A plunger with a rack must slide without turning, or the rack leaves its pinion. A cross pin in the plunger is to be guided inside the case.

Origin on the case's axis at the plunger's centreline; y along the plunger, z toward the dial.

- The pin is 1.5 mm in diameter, parallel to z at x = 0, and ends at z = -6.2. It travels from y = 10.95 to 21.45.
- Mounting face: a bridge at z = 2.6, facing rearward, with M1.6 threads that open rearward at (16.5, ±8).
- A return spring reaches back to z = -4.8. Its 3 mm anchor post at (4.5, -12.8) reaches z = -5.6.
- The case's bore is 45 mm and its back closes at z = -7.
- Rotation of the plunger: within about 1 degree either way, adjustable at assembly so that the rack faces its pinion.

The pin brings no end load. 10,000 a year.

The mounting face and the pin's free end are at different depths, so I use one strip of 1 mm brass C260 with a step. It is blanked flat and bent on a multi-slide, with 1 mm inside radii. The outsides of the two bends are rounded at 2 mm about the same centres, so the strip keeps its 1 mm all the way round. Sharp inside corners would leave only 0.59 mm of metal there.

The foot lies on the bridge. The strip then steps back to z = -5 to -6, which passes 0.2 mm behind the spring and leaves 1 mm to the back. The pin reaches right through it.

An open slot, 1.6 mm wide, runs from y = 9.45 to the end at 21.9, so the pin never touches its root. The play of 0.05 mm each side, about 5.5 mm from the plunger's axis, allows roughly half a degree of turn.

The screw holes are 2 mm for M1.6. That lets the fork be shifted until the rack faces its pinion, then tightened. The slanting edge passes the anchor post with at least 1.8 mm to spare.

CAD program (OpenSCAD, mm):

```openscad
// Slotted guide. Steps over the plunger; its fork guides the pin.

$fn = 96;

CASE_D = 55;
CASE_BORE = 45;
SEAT_L = 5.3;
STEM_IN = CASE_D / 2 - SEAT_L;
STROKE = 10.5;
BRIDGE_Z = 2.6;
SHEET = 1;
PILLAR_X = 16.5;
PILLAR_Y = 8;
SMALL_SCREW = 1.6;
PILLARS = [[PILLAR_X, PILLAR_Y], [PILLAR_X, -PILLAR_Y], [-18.5, 0], [10, 15.5]];  // the first two also carry the slotted guide
FOOT_R = 2.6;
STEP_X = 11;
SLOT_Z = -5;
PIN_D = 1.5;
SLOT_W = PIN_D + 0.1;
PIN_Y = STEM_IN - PIN_D / 2 - STROKE;  // the pin ends the stroke on the top guide, right beside the plunger
FOOT_Y = PILLAR_Y + FOOT_R;
SLIDE_END = CASE_BORE / 2 - 0.6;
GUIDE_HOLE = SMALL_SCREW + 0.4;  // wide holes let the fork be set so that the rack faces its pinion
SLIDE_PLAN = [
    [PILLAR_X + FOOT_R, -FOOT_Y], [PILLAR_X + FOOT_R, FOOT_Y], [8, FOOT_Y],
    [3.7, SLIDE_END], [-3.7, SLIDE_END], [-3.7, 4], [7, -FOOT_Y],
];
PLAN_R = 2;
FORK_ROOT = PIN_Y - PIN_D;

foot = BRIDGE_Z - SHEET;
far = SLOT_Z - SHEET;

// centres of the two bends, in x and z
upper_bend = [STEP_X + 2 * SHEET, BRIDGE_Z - 2 * SHEET];
lower_bend = [STEP_X - SHEET, SLOT_Z + SHEET];

function arc(centre, r, start, end, steps = $fn / 4) = [
    for (i = [0 : steps])
        let (a = start + (end - start) * i / steps)
        centre + r * [cos(a), sin(a)]
];

module side() {
    rotate([90, 0, 0])
        linear_extrude(height = 2 * CASE_BORE, center = true)
            polygon(concat(
                [[CASE_BORE, BRIDGE_Z]],
                arc(upper_bend, 2 * SHEET, 90, 180),
                arc(lower_bend, SHEET, 0, -90),  // inside the bends, so that the strip keeps its thickness
                [[-CASE_BORE, SLOT_Z], [-CASE_BORE, far]],
                arc(lower_bend, 2 * SHEET, -90, 0),
                arc(upper_bend, SHEET, 180, 90),
                [[CASE_BORE, foot]]
            ));
}

module outline() {
    // rounds the outer corners and the inner one alike
    offset(r = -PLAN_R)
        offset(r = 2 * PLAN_R)
            offset(delta = -PLAN_R)
                polygon(SLIDE_PLAN);
}

module slot() {
    hull()
        for (y = [FORK_ROOT + SLOT_W / 2, SLIDE_END + SLOT_W])
            translate([0, y])
                circle(d = SLOT_W);
}

module holes() {
    for (i = [0, 1])
        translate(PILLARS[i])
            circle(d = GUIDE_HOLE);
}

module guide() {
    intersection() {
        side();
        linear_extrude(height = 2 * CASE_BORE, center = true)
            difference() {
                outline();
                slot();
                holes();
            }
    }
}

guide();
```
